In a spindle motor, the fixed front bearing (110 mm outside, outer ring 95 mm inside) must be clamped endwise from the winding side, so that the shaft keeps its place when handling pushes it back harder than the 200 N spring behind the rear bearing pushes it forward. Measured from the bearing's rear face, the hub round it ends 3 mm further back and is 140 mm across, four M6 screws on a 124 mm circle come through it and end at 10.5 mm, and a 70 mm shaft collar begins at 16 mm. The shaft there is 62 mm across and turns at 7,500 rpm, winding heads leave a clear bore of 150 mm, and the yearly need is 1,000.

The cap must press on the bearing's outer ring and on nothing else. A spigot, 96 mm inside and 109.9 mm outside, enters the bearing's seat and bears on that ring. Inside it the face is set back 2.5 mm, clear of the turning inner ring.

The spigot is 3.3 mm long, while the hub ends 3 mm behind the bearing. The flange therefore stands 0.3 mm off the hub, and the screws clamp the ring for certain.

The flange is 138 mm across and 9 mm thick, with four M6 threads that the screws engage by about 7 mm. It ends 3.7 mm short of the shaft collar. The 63 mm bore leaves 0.5 mm round the shaft. All the faces are round, so it is turned from a slice of C45 hollow bar and then tapped.

The part in build123d (millimetres):

```python
"""Bearing cap. Its spigot presses the fixed bearing's outer ring at z = 0, and the winding lies toward -z.

FRONT_HUB_Z and FRONT_BEARING_X count from the motor's flange face.
"""

from build123d import *

LEAD_IN = 1  # chamfer on the flange's rear edge
FRONT_HUB_Z = -49
FRONT_RELIEF_D = 96
CAP_PCD = 124
FRONT_BEARING, FRONT_BEARING_X = (50, 110, 27, 69, 95), -46  # 6310, fixed
CAP_D, CAP_T, CAP_GAP, CAP_PLAY, CAP_BORE, CAP_RELIEF = 138, 9, 0.3, 0.1, 63, 2.5
CAP_SPIGOT = FRONT_BEARING_X - FRONT_HUB_Z + CAP_GAP  # the cap stands off the hub, so that it clamps the ring


def outline(corners, plane=Plane.XY):
    """A sketch through corners (x, y), or (x, y, radius) where they are rounded."""
    anticlockwise = sum(a[0] * b[1] - b[0] * a[1] for a, b in zip(corners, corners[1:] + corners[:1])) > 0
    with BuildSketch(plane) as sketch:
        Polygon(*[c[:2] for c in corners[:: 1 if anticlockwise else -1]], align=None)
        for x, y, radius in (c for c in corners if len(c) == 3):
            fillet(sketch.vertices().sort_by_distance((x, y, 0))[0], radius)
    return sketch.sketch


def section(corners):
    """Half a round piece, as (radius, z)."""
    return outline(corners, Plane.XZ)


spigot, back = (FRONT_BEARING[1] - CAP_PLAY) / 2, -CAP_SPIGOT - CAP_T
corners = [(CAP_BORE / 2, -CAP_RELIEF), (FRONT_RELIEF_D / 2, -CAP_RELIEF), (FRONT_RELIEF_D / 2, 0), (spigot - 0.5, 0), (spigot, -0.5), (spigot, -CAP_SPIGOT)]
with BuildPart() as cap:
    revolve(section(corners + [(CAP_D / 2, -CAP_SPIGOT), (CAP_D / 2, back + LEAD_IN), (CAP_D / 2 - LEAD_IN, back), (CAP_BORE / 2, back)]), Axis.Z)
    with PolarLocations(CAP_PCD / 2, 4, 45):
        Hole(3, -back)

result = cap.part
```
